- Keeps a toothed pawl pressed on the strap in a cable tie tool.
- Datum: the pawl's pin, a 4.7 mm shank; "ahead" points to the strap.
- Seat in the pawl: 7 mm across and 4.2 mm deep, round the pin. Its wall is cut away to the full depth above a line that passes 0.8 mm from the pin, on the upper rear side, and rises 33° toward the strap. The leg to the handle leaves there.
- Pawl side: a groove runs 7.5 mm ahead of the pin, between 1.9 and 3.5 mm below it. The spring pushes down on its lower side.
- Handle side: a fixed edge 1.5 mm behind and 7.4 mm above the pin.
- Torque: at least 8 N·mm at rest, and at most 30 N·mm with the pawl opened by a further 49°, so that a thin strap can push it aside.
- It moves at every stroke and is oiled at assembly.
- Needed: 50,000 a year.

A torsion spring round the pin needs no room of its own. I take 0.6 mm spring steel wire. Fitted, the coil has a mean diameter of 6 mm and 4.3 turns. That is 3.6 mm long and sits below the rim of the seat.

The rate is 206,000 × 0.6⁴ / (64 × 6 × 4.3), about 16 N·mm per radian. Fitted with 40° of preload it gives 11 N·mm, and 25 N·mm with the pawl open. The wire then sees about 1,180 MPa, which hard-drawn spring wire stands.

The model shows the spring in its free shape: legs 117° apart, 4.17 turns and a mean diameter of 6.16 mm, which the preload winds down to 6 mm. Fitted, its legs are 77° apart. Coiled to that shape it would give no torque at rest, where 8 N·mm is needed. The free coil is 6.8 mm across and still drops into the 7 mm seat. At assembly the leg to the handle is then swung 40° toward the strap and let go against the front of the handle's edge.

Opening the pawl winds the coil tighter. Its bore shrinks from 5.4 to about 5.2 mm, still clear of the pin. The coil is left-handed, which puts the leg that drives the pawl deepest in the seat. Both legs are straight, 6.5 and 8 mm long, so a coiling machine makes the spring without further bends.

The model, in CadQuery:

```python
"""Pawl spring, free. Fitted, with the pawl at rest, its legs stand 40° closer together.

Wound left-handed, so that the leg which drives the pawl lies deepest in its pocket.
The pin is the z axis, and the pocket opens toward +z. Within 2°, +y points ahead and +x down.
"""

from math import acos, atan2, cos, degrees, hypot, radians, sin
import cadquery as cq

SHEET = 1.8
PAWL_PIN = (-54.6, 1.3)
TENSION_ANGLE = 15.3
TENSION_BACK = 24.5
BACK_FRONT = -49.7
NOSE_ANGLE = 6.5
SEAT_R = 3.5
PAWL_WIRE, COIL_R, COIL_PITCH, COIL_TURNS = 0.6, 3, 0.7, 4
JAW_LEG = 6.5
BACK_LEG = 8
PRELOAD = 40  # degrees, from free to fitted


def turned(corners, angle, about=(0, 0)):
    """Corners turned about the origin, then moved to a pivot."""
    c, s = cos(radians(angle)), sin(radians(angle))
    return [(about[0] + x * c - y * s, about[1] + x * s + y * c, *rest) for x, y, *rest in corners]


NOSE_TILT = NOSE_ANGLE - TENSION_ANGLE
[PAWL_AT] = turned([PAWL_PIN], -TENSION_ANGLE)
BACK_X, BACK_Y = BACK_FRONT - PAWL_AT[0], TENSION_BACK - SHEET - PAWL_AT[1]
[BACK_EDGE] = turned([(BACK_X, BACK_Y)], -NOSE_TILT)
LEG_TILT = degrees(atan2(SEAT_R - COIL_R - PAWL_WIRE / 2, JAW_LEG))
COIL_ANGLE = 360 * COIL_TURNS + 90 - LEG_TILT + degrees(atan2(BACK_EDGE[1], BACK_EDGE[0]) - acos((COIL_R + PAWL_WIRE / 2) / hypot(*BACK_EDGE)))
COIL_HEIGHT = COIL_PITCH * COIL_ANGLE / 360

# The sizes above are as fitted. Free, the same wire makes fewer and wider turns.
FREE_ANGLE = COIL_ANGLE - PRELOAD
FREE_R, FREE_PITCH = COIL_R * COIL_ANGLE / FREE_ANGLE, COIL_PITCH * COIL_ANGLE / FREE_ANGLE

coil = cq.Wire.makeHelix(FREE_PITCH, COIL_HEIGHT, FREE_R, lefthand=True)
leg = cq.Edge.makeLine(cq.Vector(FREE_R, JAW_LEG, 0), cq.Vector(FREE_R, 0, 0))
back_start, back_end = turned([(FREE_R, 0, COIL_HEIGHT), (FREE_R, -BACK_LEG, COIL_HEIGHT)], -FREE_ANGLE)
back_leg = cq.Edge.makeLine(cq.Vector(*back_start), cq.Vector(*back_end))
wire = cq.Wire.assembleEdges([leg, *coil.Edges(), back_leg])

result = (
    cq.Workplane("XZ", origin=(FREE_R, JAW_LEG, 0))
    .circle(PAWL_WIRE / 2)
    .sweep(wire, transition="transformed")
)
```
